- Sits at the end of a lift carriage's cross shaft and keeps a guide roller from rubbing on the retaining ring.
- Datum: the roller's outer face, on the shaft axis.
- The shaft is 69.92 in diameter. The near side of its groove for a 70 x 2.5 circlip lies 8.3 from the datum.
- The roller's face is flat from 82 to 200 diameter. Its bush lies 10 below that face.
- The roller turns slowly as the carriage climbs; the shaft does not turn.
- Side thrust when a roller flange touches its track: 2 kN, assumed.
- The welded carriage varies, so the fitter must be able to adjust the gap.
- Grease and forge scale.
- Yearly need: 6.

The gap leaves 8.3 between roller and groove, so on a carriage that is true to size the washer ends up 8 thick and the roller keeps 0.3 of play. Where a welded carriage comes out tight, the fitter faces the washer down. Where it comes out narrow, a washer supplied 8 thick is too thin: each millimetre that the carriage lacks adds one to the play. So the washer is supplied 10 thick, which covers 2 of error that way, and is faced at assembly to the measured gap less 0.3.

The bore of 70.3 slides over the shaft. The outside of 100 overlaps the roller's face by 9 all round, beyond the chamfer of its bore. That ring is 2,570 mm², so 2 kN presses it with less than 1 MPa.

At this load and speed plain S355 needs no hardening. The washer is profile cut from 12 mm plate and turned on both faces: rolled 10 mm plate can be 0.5 under its size, which would take a quarter of the 2 kept for a narrow carriage, and its scale would grind on the roller.

The model, in build123d:

```python
"""Roller washer. Faced to suit the carriage at assembly."""

from build123d import *

PIN_D = 70
WASHER_T = 8  # as faced for a carriage that is true to size
SPARE_T = 2  # supplied on top of it, for a narrow carriage


def half_section(*corners):
    """A sketch to revolve about z, from corners (diameter, z) or (diameter, z, chamfer)."""
    points, flat = [], [Vector(c[0] / 2, c[1]) for c in corners]
    for k, corner in enumerate(corners):
        beside = (flat[k - 1], flat[(k + 1) % len(flat)])
        points += [flat[k] + (b - flat[k]).normalized() * corner[2] for b in beside] if len(corner) > 2 else [flat[k]]
    if sum(a.cross(b).Z for a, b in zip(points, points[1:] + points[:1])) < 0:
        points.reverse()
    with BuildSketch(Plane.XZ) as sketch:
        Polygon(*points, align=None)
    return sketch.sketch


inner = PIN_D + 0.3
outer = 100
length = WASHER_T + SPARE_T
edge = 0

corners = ((inner, 0), (outer, 0), (outer, length), (inner, length))
with BuildPart() as part:
    revolve(half_section(*[(*c, edge) if edge else c for c in corners]), Axis.Z)

result = part.part
```
